- The fixed part of a small outrunner motor: it carries the stator and both shaft bearings on a quadcopter's arm.
- Datum: motor axis, z up from the arm's top face.
- Arm: 6 mm thick; four M3 screws from below on a 16 mm circle, with 3 mm of thread length to spare.
- Bearings: 4 × 9 × 4 mm with its top at z 11.8; 4 × 8 × 3 mm with its underside at z 0.
- Stator: bore 11 mm, core from z 5.2 to 11.2, coil ends 1.5 mm beyond. The rotor's magnets turn 0.2 mm outside it.
- Rotor: a steel ring of 25.6 mm bore turns above z 3.3; the shaft's 7.6 mm flange turns above z 12.3.
- Three wires leave sideways along the arm.
- Loads: 20 N up through the lower bearing, 0.15 N m on the stator, and blows downward in crashes.
- 6,000 a year.

With 0.2 mm between stator and magnets, the two bearing seats and the stator's seat must share one axis. The base is therefore turned from 7075 bar with all three cut in one chucking, then milled and drilled.

A tube of 10.96 mm outside diameter takes the stator with 0.04 mm of play for the bond. A shoulder at z 5.2 sets the stator's height. The bearing seats are 9.02 and 8.02 mm, for retaining compound. Between them the bore narrows to 7 mm, which leaves a step at each bearing. The lower step takes the thrust upward, and the upper one takes blows downward.

The foot is 22 mm across and 3 mm thick, just what the M3 screws can fill with thread. Four scallops of 5 mm radius between the screws pass the wires and cooling air.

CAD program (build123d, mm):

```python
"""Motor base."""

import math
from build123d import *

MOTOR_PCD = 16
BASE_D, BASE_T, SCALLOP_R, SCALLOP_AT = 22, 3, 5, 12.5
TUBE_D, TUBE_TOP, SHOULDER_D, TUBE_BORE = 11, 11.8, 12.4, 7
UPPER_BEARING, LOWER_BEARING, SEAT_PLAY = (4, 9, 4), (4, 8, 3), 0.02  # 684 and MR84, set in retaining compound, which leaves them their radial play and holds in a hot base
BEARING_SEATS = [(outside + SEAT_PLAY, wide) for _, outside, wide in (UPPER_BEARING, LOWER_BEARING)]
STATOR_Z = 5.2
BOND, LEAD_IN = 0.04, 0.3  # play of a bonded seat, and the chamfer at a seat's mouth


def sin(angle):
    return math.sin(math.radians(angle))


def cos(angle):
    return math.cos(math.radians(angle))


def turned(*points):
    """The half section through points (radius, z), to be revolved about z."""
    with BuildSketch(Plane.XZ, mode=Mode.PRIVATE) as section:
        with BuildLine():
            Polyline(*points, close=True)
        make_face()
    return section.sketch


MOTOR_HOLES = [(MOTOR_PCD / 2 * cos(a), MOTOR_PCD / 2 * sin(a)) for a in (45, 135, 225, 315)]

(upper, upper_w), (lower, lower_w), lead = *BEARING_SEATS, LEAD_IN
tube = (TUBE_D - BOND) / 2
with BuildPart() as base:
    revolve(turned((lower / 2 + lead, 0), (BASE_D / 2, 0), (BASE_D / 2, BASE_T - 0.5), (BASE_D / 2 - 0.5, BASE_T), (SHOULDER_D / 2, BASE_T), (SHOULDER_D / 2, STATOR_Z),
                   (tube, STATOR_Z), (tube, TUBE_TOP - 0.3), (tube - 0.3, TUBE_TOP), (upper / 2 + lead, TUBE_TOP), (upper / 2, TUBE_TOP - lead), (upper / 2, TUBE_TOP - upper_w),
                   (TUBE_BORE / 2, TUBE_TOP - upper_w), (TUBE_BORE / 2, lower_w), (lower / 2, lower_w), (lower / 2, lead)), Axis.Z)
    with PolarLocations(SCALLOP_AT, 4):
        Hole(SCALLOP_R)  # for the leads and cooling air
    with Locations(*MOTOR_HOLES):
        Hole(1.5)  # M3

result = base.part
```
